This post is the rear upright of the right-hand wall in a wooden sauna cabin. It ties the wall's rails together and carries the hooks that hold the wall to the back wall.

Datum: inner face x = 0, front edge y = 0, mid-height z = 0.

- It stands on the plinth at z = -953 and ends level with the wall's top at z = 953. The plinth's edges are at x = 56 and y = 62.
- Seven rails and one 125 mm high panel meet the front edge at different heights. Their ends are 10 mm thick, start at x = 8 and reach 18 mm into the post.
- The wall's outer skin ends at x = 38.
- The back wall's edge bears on the inner face from y = 6 to 44.
- Two steel hook plates lie on the inner face at y = 25. Their 3 mm wood screws are at z = -564, -548, 716 and 732, and go 18 mm in.

Load: 2 kN downward at most. Air reaches 65 °C and is damp. 1,000 a year.

Seven rails and a panel enter at different heights, so I run one groove the full length instead of cutting eight mortises. That makes the post a spruce moulding, cross-cut and drilled in a jig.

The groove is 10.2 mm wide for the 10 mm ends, and 20 mm deep, so an 18 mm tenon never bottoms before its shoulder closes.

The section is 48 x 54 mm. It stands 10 mm proud of the outer skin, which hides the last board's edge, and runs 10 mm past the back wall's rear face. Both sides stay within the plinth. Less the groove, 2388 mm² carries 2 kN at 0.84 MPa.

The hook screws get 2.1 mm pilots, 20 mm deep. At y = 25 a 3 mm screw passes 3.5 mm behind the groove's bottom, so it bites in whole wood.

CAD program (CadQuery, mm):

```python
"""Right back post."""

import cadquery as cq

PILOT = {3: 2.1, 3.5: 2.5, 4: 2.8}  # by the screw's size
DEPTH = 1240
HEIGHT = 1956
PLINTH_W, PLINTH_H = 56, 50
INNER_Y = DEPTH - PLINTH_W
SKIN = 8
RAIL_T = 22
SPAN = 852
TENON_T, TENON_L = 10, 18
POST_T, POST_Y, FRONT_POST_W, BACK_POST_W = 48, 256, 70, 54
HOOK_Z, HOOK_DROP, HOOK_HOLES = (-620, 660), 44, (-12, -28)  # from the wall's middle
WALL_T, WALL_H = 2 * SKIN + RAIL_T, HEIGHT - PLINTH_H
WALL_Y = POST_Y + FRONT_POST_W + SPAN / 2


def post_groove(x):
    """The groove for the rails' tenons, in a post."""
    return cq.Workplane("XY").center(x, 0).box(TENON_T + 0.2, 2 * TENON_L + 4, WALL_H)


post = (
    cq.Workplane("XY")
    .box(POST_T, BACK_POST_W, WALL_H, centered=(False, False, True))
    .cut(post_groove(SKIN + TENON_T / 2))
)

y = INNER_Y + WALL_T / 2 - WALL_Y - SPAN / 2
holes = (
    cq.Workplane("YZ")
    .pushPoints([(y, z + HOOK_DROP - hole) for z in HOOK_Z for hole in HOOK_HOLES])
    .circle(PILOT[3] / 2)
    .extrude(20)
)

result = post.cut(holes)
```
